- Face of a plug-in monitoring card in a battery cabinet. It closes the card's window in the control panel and holds the circuit board behind it.
- Datum: middle of the window, underside of the board, front face of the panel.
- Window: 76 mm wide, from 3 mm below to 29 mm above the datum.
- Panel holes for M3 thumb screws: 48 mm to each side, 14.5 mm up.
- Board: 73 mm wide, 1.6 mm thick, starting 2 mm behind the panel's face. It has 3.2 mm holes 27 mm to each side and 10 mm back, for M3 × 4 screws from above.
- Neighbouring fronts end 4.5 mm below and begin 33.5 mm above; a cover begins 60 mm to the right.
- Load: the pull that draws the board's 30 contacts from their socket. The card is changed by hand, without tools.
- Visible when the door is open; indoors, up to 95% humidity.
- Two in each cabinet, 2,000 a year.

Face and board holder are one piece: two tabs, 8 mm wide, are folded back from the lower edge of a 108 × 36 mm plate. Separate brackets would add screws to a card that only has to be pulled straight out.

The tabs run 16 mm back under the board and are tapped M3 where its holes lie. At 1.5 mm the sheet gives three turns of thread, enough for a light board. The tabs and the tips of the board screws pass through the window with the card, since the sill lies 1.5 mm under the tabs and the tips stand out by only 0.9 mm.

The plate laps the window by 16 mm on each side, which makes room for the thumb screws, by 3.5 mm above and, except at the tabs, by 0.5 mm below. That leaves 1 mm to the fronts over and under it.

Without a handle the face would miss the change by hand: once the thumb screws are out of their plain holes, it is a flat plate, 1.5 mm thick, that lies on the panel and offers no grip against the pull of 30 contacts. So it has two 3.4 mm holes, 27.5 mm to each side and 14.5 mm above the datum, for a bow handle held by M3 screws from behind. Their heads pass through the window with the card. The handle may stand out by up to 30 mm, which clears the closed door.

I have it laser cut and folded from DC01, which suits 2,000 a year. Dark grey powder coat covers the visible face; the threads stay bare.

The model, in build123d:

```python
"""Monitor front. The origin lies on the underside of the tabs, 1.5 mm below the brief's datum; y runs to the back."""

from build123d import *

COVER_T = 1.5
M3, M4, M5, M6, M8, M10, M12 = 3, 4, 5, 6, 8, 10, 12
CLEAR = {M3: 3.4, M4: 4.5, M5: 5.5, M6: 6.6, M8: 9, M10: 11, M12: 13.5}  # ISO 273 medium
CARD_SCREW = 48
CARD_HANDLE = 27.5  # screws of the bow handle that draws the card, to each side
FACE_RIM = 6
FACE_DROP = 2
FACE_R = 1.5
MONITOR_A = (165, 36, 16, CARD_SCREW)
CARD_FIX, CARD_TAB_W, CARD_TAB_L = (27, 10), 8, 16
CUT = Mode.SUBTRACT
SIGNS = (-1, 1)


def at_x(x):
    """Sketch plane with y across and z up; it extrudes to the right."""
    return Plane.YZ.offset(x)


def at_y(y):
    """Sketch plane with x across and z up; it extrudes to the front."""
    return Plane.XZ.offset(-y)


def at_z(z):
    return Plane.XY.offset(z)


def grid(us, vs):
    return [(u, v) for v in vs for u in us]


def discs(plane, d, spots=((0, 0),)):
    with BuildSketch(plane) as sketch:
        with Locations(*spots):
            Circle(d / 2)
    return sketch.sketch


def pads(plane, w, h, spots=((0, 0),), r=0):
    with BuildSketch(plane) as sketch:
        with Locations(*spots):
            RectangleRounded(w, h, r) if r else Rectangle(w, h)
    return sketch.sketch


def strip(plane, line, t, radii=None, r=None):
    """Section of bent sheet. The metal lies left of the line; inside radii are radii[number of the corner], or r, or t."""
    face = [Vector(*p) for p in line]
    lefts = [Vector(a.Y - b.Y, b.X - a.X).normalized() for a, b in zip(face, face[1:])]
    pairs = list(zip([lefts[0], *lefts], [*lefts, lefts[-1]]))
    back = [p + (a + b) * (t / (1 + a.dot(b))) for p, (a, b) in zip(face, pairs)]
    with BuildSketch(plane) as sketch:
        Polygon(*[(p.X, p.Y) for p in face + back[::-1]], align=None)
        for k in range(1, len(face) - 1):
            inside = (radii or {}).get(k, r or t)
            inner, outer = (back[k], face[k]) if pairs[k][0].cross(pairs[k][1]).Z > 0 else (face[k], back[k])
            fillet(sketch.vertices().sort_by_distance(inner)[0], inside)
            fillet(sketch.vertices().sort_by_distance(outer)[0], inside + t)
    return sketch.sketch


def pierce(sketch, reach):
    """Cuts the sketch through what lies within reach on both sides of its plane."""
    steps = [(face, face.normal_at() * reach) for face in (sketch if isinstance(sketch, list) else sketch.faces())]
    add([Solid.extrude(face.moved(Pos(-step)), 2 * step) for face, step in steps], mode=CUT)


CARD_FIX_SPOTS = grid((-CARD_FIX[0], CARD_FIX[0]), [CARD_FIX[1]])
card = MONITOR_A

t, (_, high, up, left) = COVER_T, card
with BuildPart() as part:
    extrude(pads(at_y(0), left + CARD_SCREW + 2 * FACE_RIM, high, [((CARD_SCREW - left) / 2, high / 2 - FACE_DROP)], FACE_R), t)
    pierce(pads(at_y(0), CARD_TAB_W + 2 * t, 6 * t, grid((-CARD_FIX[0], CARD_FIX[0]), [0])), t)
    for s in SIGNS:
        extrude(strip(at_x(s * CARD_FIX[0]), [(-t, 4 * t), (-t, 0), (CARD_TAB_L, 0)], t), CARD_TAB_W / 2, both=True)
    pierce(discs(at_z(0), M3, CARD_FIX_SPOTS), t)
    # Thumb screws and bow handle
    pierce(discs(at_y(0), CLEAR[M3], grid((-left, -CARD_HANDLE, CARD_HANDLE, CARD_SCREW), [up])), t)

result = part.part
```
